- Closes a service opening in the back of a figure's curved plastic skirt. It comes off only for setting up and service.
- Datum: centre of the opening, 235 mm above the floor.
- The recess is 230.6 x 250.6 mm seen from behind, with 18.3 mm corners, 3.3 mm deep along the curved skin. A land behind it supports the edge.
- The skirt's outside is oval, with half width/half depth of 291/287 at 90 mm above the floor, 274/260 at 250 and 241.5/217.5 at 420.
- Four round pockets, 16 mm across, lie at x = ±101 and z = ±111 mm. Each has an M4 thread at its floor, 10 mm under the skin, pointing straight back.
- The outside must run on flush with the skirt, with no screw head standing out where clothes or hands brush past.
- Indoors; no load but a knock.
- One a year.

The outside has to continue a double-curved skin, so the door is printed in nylon powder as a 3 mm shell cut from the same surface. At 230 x 250 mm it has a 0.3 mm gap all round and lies flush in the recess.

The screws point straight back while the skin slopes, so a plain countersink would sit crooked and leave an edge standing out. Each screw instead sits in a 15 mm cup that reaches down to the pocket's floor. The cup has a 3 mm floor with a 5.5 mm hole, and a 10 mm bore that takes the head of an M4 button screw, 7.6 mm across, and a key. The cups have 0.5 mm all round in their pockets, more than the door's edge gap, so the edge and not the cups sets the door's place.

The model, in build123d:

```python
"""Skirt door. Feet, jacks and floor anchors are set through its opening while the figure stands.
The origin is on the figure's axis at the floor, with z up and the back toward +y; the opening's centre lies at x = 0, z = 235."""

import functools
import math
from itertools import accumulate
from build123d import *

LOWER_SKIRT = ((6, 296, 296), (90, 291, 287), (170, 283.5, 275), (250, 274, 260), (330, 261.5, 242), (420, 241.5, 217.5), (472, 227, 202), (514, 219, 193))
WALL = 3  # printed shells
M4_HOLE = 5.5
DOOR_W = 230
DOOR_H = 250
DOOR_Z = 235
DOOR_CORNER = 18
DOOR_CUP = 15
DOOR_DEPTH = 10
BASE_D = 574


def between(rows, z):
    """The row at height z, on a curve through the given rows that never overshoots them."""
    rates = [[(v - u) / (b[0] - a[0]) for u, v in zip(a, b)] for a, b in zip(rows, rows[1:])]
    slopes = [rates[0], *([2 * p * q / (p + q) if p * q > 0 else 0 for p, q in zip(a, b)] for a, b in zip(rates, rates[1:])), rates[-1]]
    k = min(max(sum(row[0] <= z for row in rows) - 1, 0), len(rows) - 2)
    h = rows[k + 1][0] - rows[k][0]
    t = min(max((z - rows[k][0]) / h, 0), 1)
    past = z - rows[k][0] - t * h
    return [(1 + 2 * t) * (1 - t) ** 2 * a + t * (1 - t) ** 2 * h * p + t * t * (3 - 2 * t) * b + t * t * (t - 1) * h * q + past * (b - a) / h
            for a, b, p, q in zip(rows[k], rows[k + 1], slopes[k], slopes[k + 1])]


def row_at(rows, z, inset=0):
    """The same, so far under the skin."""
    (_, a, b, *rest), low, high = between(rows, z), between(rows, z - 1), between(rows, z + 1)
    return [z, a - inset * math.hypot(1, (high[1] - low[1]) / 2), b - inset * math.hypot(1, (high[2] - low[2]) / 2), *rest]


def oval(z, a, b, n=2, x=0, y=0):
    turns = [math.tau * (k / 32 + 0.25) for k in range(32)]
    full = [(abs(math.cos(t)) ** n + abs(math.sin(t)) ** n) ** (-1 / n) for t in turns]
    points = [Vector(x + a * r * math.cos(t), y + b * r * math.sin(t), z) for t, r in zip(turns, full)]
    return Wire([Edge.make_spline(points, periodic=True, parameters=list(range(33)))])


def spaced(rows, z0, z1, inset, count):
    """Rows at even steps along the skin."""
    fine = [row_at(rows, z0 + (z1 - z0) * k / 400, inset) for k in range(401)]
    run = [0, *accumulate(math.dist(p[:3], q[:3]) for p, q in zip(fine, fine[1:]))]
    return [fine[min(range(401), key=lambda i: abs(run[i] - run[-1] * k / (count - 1)))] for k in range(count)]


@functools.cache
def body(rows, z0, z1, inset=0, count=2):
    """The solid under the skin between two heights."""
    return Solid.make_loft([oval(*row) for row in spaced(rows, z0, z1, inset, count)])


def skin_plane(rows, x, z, side=-1):
    """The plane that touches the front (side -1) or the back of an elliptic body; its z points outward."""
    def point(x, z):
        _, a, b, *_ = between(rows, z)
        return Vector(x, side * b * math.sqrt(1 - (x / a) ** 2), z)
    across, up = point(x - side, z) - point(x + side, z), point(x, z + 1) - point(x, z - 1)
    return Plane(point(x, z), x_dir=across, z_dir=across.cross(up))


def upright(y):
    """The plane at this y, with x across and heights up; it looks to the front."""
    return Plane.XZ.offset(-y)


def rod(plane, points, d, length):
    """Round bosses or holes from a plane along its z (back from it, if the length is negative)."""
    return [Solid.make_cylinder(d / 2, abs(length), Plane(plane.from_local_coords((*p, min(length, 0))), plane.x_dir, plane.z_dir)) for p in points]


DOOR_SEATS = [Plane(skin_plane(LOWER_SKIRT, x * (DOOR_W / 2 - DOOR_CORNER + 4), DOOR_Z + z * (DOOR_H / 2 - DOOR_CORNER + 4), 1).origin, (1, 0, 0), (0, 1, 0)).offset(-DOOR_DEPTH)
              for x in (-1, 1) for z in (-1, 1)]


def under_skin(rows, inset):
    """The solid so far under a section's skin, running on past both ends."""
    return body(rows, rows[0][0] - 5, rows[-1][0] + 5, inset, 24)


def door_outline(more, corner=DOOR_CORNER):
    """The door's outline, so much larger all round, drawn through the skirt's back."""
    with BuildPart() as part:
        with BuildSketch(upright(0)):
            with Locations((0, DOOR_Z)):
                RectangleRounded(DOOR_W + 2 * more, DOOR_H + 2 * more, corner + more)
        extrude(amount=-BASE_D)
    return part.part


def door_layer(more, outer, inner):
    """What lies within that outline, between two depths under the skin."""
    return (door_outline(more) & under_skin(LOWER_SKIRT, outer)) - under_skin(LOWER_SKIRT, inner)


skin = door_layer(0, 0, WALL)
with BuildPart() as part:
    add(skin)
    for seat in DOOR_SEATS:
        add(rod(seat, [(0, 0)], DOOR_CUP, 2 * DOOR_DEPTH)[0] & under_skin(LOWER_SKIRT, WALL / 2))
        add([*rod(seat, [(0, 0)], M4_HOLE, WALL), *rod(seat.offset(WALL), [(0, 0)], DOOR_CUP - 5, 2 * DOOR_DEPTH)], mode=Mode.SUBTRACT)

result = part.part
```
